An 800 A cross bar in a terminal box is split into two leaves that share the current, and this is the one nearer the wall; four a box make 12,000 a year. From the box's middle (x right, seen from behind), it is screwed to insulators at x -180 and 207.5 with 5/16 in screws, takes 3/8 in bolts at x 169, 89, 9 or -71 by pole, each ±15, and on the neutral at x -118 too, all 12 mm above its middle line, and a 1/2 in bolt at x -212, all pressed in from behind. Boxes hang at a pitch of 475 mm, and the right end, 12 mm thick with its twin, must slide between the left ends of the next box's leaves and round its 1/2 in bolt; bars above and below lie at a pitch of 78 mm and need 19 mm of air.

Half of 800 A through 57 x 6 mm is 1.17 A/mm², and a 57 mm width leaves 21 mm to the next bar. I use flat bar of aluminium 1050-H14, punched or drilled, bent and tinned.

The left end steps back by 6.35 mm. With its twin stepping the other way, that opens a 12.7 mm jaw for a 12 mm tongue. The step bends at 20 degrees with a 9 mm inside radius, one and a half times the thickness, so the metal doesn't crack.

The next box's bolt stands at x 263. The right end runs 13 mm past it and has an open slot 16 mm wide with a 3 mm lead-in, so it finds the bolt without being steered exactly. A bevel takes 2.5 mm off its outer face at the tip, so the pair enters the jaw at 7 mm thick. Every bolt place is drilled in every leaf, and one leaf suits all four bars.

CAD program (CadQuery, mm):

```python
"""Rear leaf."""

from math import radians, tan
import cadquery as cq

CLEAR_516 = 8.7
CLEAR_38 = 10.3
CLEAR_12 = 13.5
BODY_W = 466
GASKET_GAP = 4.5
ROW_PITCH = BODY_W + 2 * GASKET_GAP  # pitch of the boxes, whose bodies stand two gasket gaps apart
SUPPORT_X = (-178, 209.5)
POST_OFF = 2
POST_X = [x - POST_OFF for x in SUPPORT_X]
BAR_W = 57
BAR_T = 6
BAR_R = 9
JAW_END, TONGUE_END, JOINT_X = -240, 276, -212
JOGGLE_X, JOGGLE_ANGLE, JOGGLE = -139, 20, 6.35  # the leaves part to a jaw for the neighbour's tongue
FORK_SLOT, LEAD_IN, BEVEL, BEVEL_ANGLE = 16, 3, 2.5, 20
LINK_PITCH = 80
LINK_X = [169 - i * LINK_PITCH for i in range(4)]
PAIR = (-15, 15)
BOLT_UP = 12
STRAP_X = -118

BAR_HOLES = [x + dx for x in LINK_X for dx in PAIR] + [STRAP_X]  # every leaf suits every pole
TONGUE_X = JOINT_X + ROW_PITCH  # the neighbour's joint bolt

# Sharp corners of the joggle, below and above the strip
run = JOGGLE / tan(radians(JOGGLE_ANGLE))
miter = BAR_T / 2 * tan(radians(JOGGLE_ANGLE / 2))
knee_low = (JOGGLE_X - miter, 0)
knee_high = (JOGGLE_X + miter, BAR_T)
jaw_low = (JOGGLE_X - run - miter, JOGGLE)
jaw_high = (JOGGLE_X - run + miter, JOGGLE + BAR_T)

# Strip with the bevel on the tongue's end
leaf = (
    cq.Workplane("XZ")
    .polyline([
        (TONGUE_END, 0), knee_low, jaw_low, (JAW_END, JOGGLE),
        (JAW_END, JOGGLE + BAR_T), jaw_high, knee_high,
        (TONGUE_END - BEVEL / tan(radians(BEVEL_ANGLE)), BAR_T),
        (TONGUE_END, BAR_T - BEVEL),
    ])
    .close()
    .extrude(BAR_W / 2, both=True)
)

# Bends, inside and outside
for (x, z), r in [(knee_high, BAR_R), (jaw_low, BAR_R),
                  (knee_low, BAR_R + BAR_T), (jaw_high, BAR_R + BAR_T)]:
    leaf = leaf.edges("|Y").edges(cq.selectors.NearestToPointSelector((x, 0, z))).fillet(r)

# The bolts' ribbed necks are pressed into the rear leaf
for points, d in [
    ([(JOINT_X, 0)], CLEAR_12),
    ([(x, 0) for x in POST_X], CLEAR_516),
    ([(x, BOLT_UP) for x in BAR_HOLES], CLEAR_38),
]:
    leaf = leaf.cut(cq.Workplane("XY").pushPoints(points).circle(d / 2).extrude(BAR_T + JOGGLE))

# The slot for the neighbour's bolt with its lead-in, about the middle of the tongue's end
tongue_end = cq.Workplane("XY", origin=(TONGUE_END, 0, 0))
slot = tongue_end.slot2D(2 * (TONGUE_END - TONGUE_X) + FORK_SLOT, FORK_SLOT).extrude(BAR_T)
lead_in = tongue_end.polygon(4, FORK_SLOT + 2 * LEAD_IN).extrude(BAR_T)

result = leaf.cut(slot).cut(lead_in)
```
